Between a robot's tool adapter and its gripper frame, 80 mm of room is needed for valves and hoses. This part bridges the gap and carries the gripper.

- Above: the adapter has a bore 70 mm across and 5 mm deep. A tray floor 2 mm thick, with a 70.3 mm hole, is clamped between.
- Below: the frame has a ring groove, 50 to 70 mm across and 3 mm deep.
- Six M8 screws on a 100 mm circle, at 30° and every 60°, run through from frame to adapter. Each is pulled to 20 kN.
- Both neighbours have an 8 mm dowel hole 55 mm from the axis at 16°, to fix the angle.
- A hose hole in the frame limits the part to 130 mm across.
- It carries 50 kg at 1.5 g, and up to 660 N m about its axis.
- Weight counts against the payload. 300 a year.

The tray floor takes 2 of the 80 mm, so the body is 78 mm long. The load is small for such a wide ring, so weight decides the material: in 6061 aluminium it weighs about 1.9 kg, in steel it would be 5.6. It is turned from hollow bar, drilled and reamed in a jig, and painted on its outer wall only. The end faces, spigots and holes are masked: a coat of 0.06 mm would add 0.12 mm to spigots that have 0.1 mm of play, and paint between the clamped faces would creep and slacken the screws.

The body is 125 mm across with a 60 mm bore. That leaves 8 mm of metal outside the screw holes and 3.5 mm outside the dowels. The bore also gives the lower spigot a 5 mm wall, which fits the frame's groove.

Both spigots are 69.9 mm across. The lower is 2.5 mm high, clear of the groove's floor. The upper is 6 mm: it passes the tray floor and enters the adapter by 4. The clamped faces hold 6 x 20,000 x 0.12 x 0.05 = 720 N m by friction, so the dowels only set the angle.

The part in CadQuery (millimetres):

```python
"""Gripper spacer."""

import math
import cadquery as cq

CLEAR = {3: 3.4, 4: 4.5, 5: 5.5, 6: 6.6, 8: 9, 10: 11, 12: 13.5, 16: 17.5}  # ISO 273
DRILL_POINT = 118

DOWEL = (8, 16)
EASY = 0.1
FLANGE_D = 125
SPACER_L = 78
STACK_CIRCLE = 100
STACK_PILOT = 70
STACK_DOWEL = (55 * math.cos(math.radians(16)), 55 * math.sin(math.radians(16)))

START, END = -2.5, SPACER_L + 6
LEAD = 0.5
BORE_D = 60

pilot_r = (STACK_PILOT - EASY) / 2
flange_r = FLANGE_D / 2
bore_r = BORE_D / 2

# The turned body, with chamfered corners
spacer = (
    cq.Workplane("XZ")
    .polyline([
        (pilot_r - LEAD, START),
        (pilot_r, START + LEAD),
        (pilot_r, 0),
        (flange_r - LEAD, 0),
        (flange_r, LEAD),
        (flange_r, SPACER_L - LEAD),
        (flange_r - LEAD, SPACER_L),
        (pilot_r, SPACER_L),
        (pilot_r, END - LEAD),
        (pilot_r - LEAD, END),
        (bore_r + LEAD, END),
        (bore_r, END - LEAD),
        (bore_r, START + LEAD),
        (bore_r + LEAD, START),
    ])
    .close()
    .revolve(360, (0, 0), (0, 1))
)

# Clearance holes through the flange
screw_holes = (
    cq.Workplane("XY")
    .polarArray(STACK_CIRCLE / 2, 30, 360, 6)
    .circle(CLEAR[8] / 2)
    .extrude(SPACER_L)
)

# Reamed dowel hole, with the drill point of its core below
ream_r = DOWEL[0] / 2
core_r = (DOWEL[0] - 0.2) / 2
ream_depth = 8 + 0.6
dowel_hole = (
    cq.Workplane("XZ")
    .polyline([
        (0, 0),
        (ream_r, 0),
        (ream_r, -ream_depth),
        (core_r, -ream_depth),
        (0, -ream_depth - core_r / math.tan(math.radians(DRILL_POINT / 2))),
    ])
    .close()
    .revolve(360, (0, 0), (0, 1))
)

result = (
    spacer
    .cut(screw_holes)
    .cut(dowel_hole.translate((*STACK_DOWEL, SPACER_L)))
    .cut(dowel_hole.mirror("XY").translate((*STACK_DOWEL, 0)))
)
```
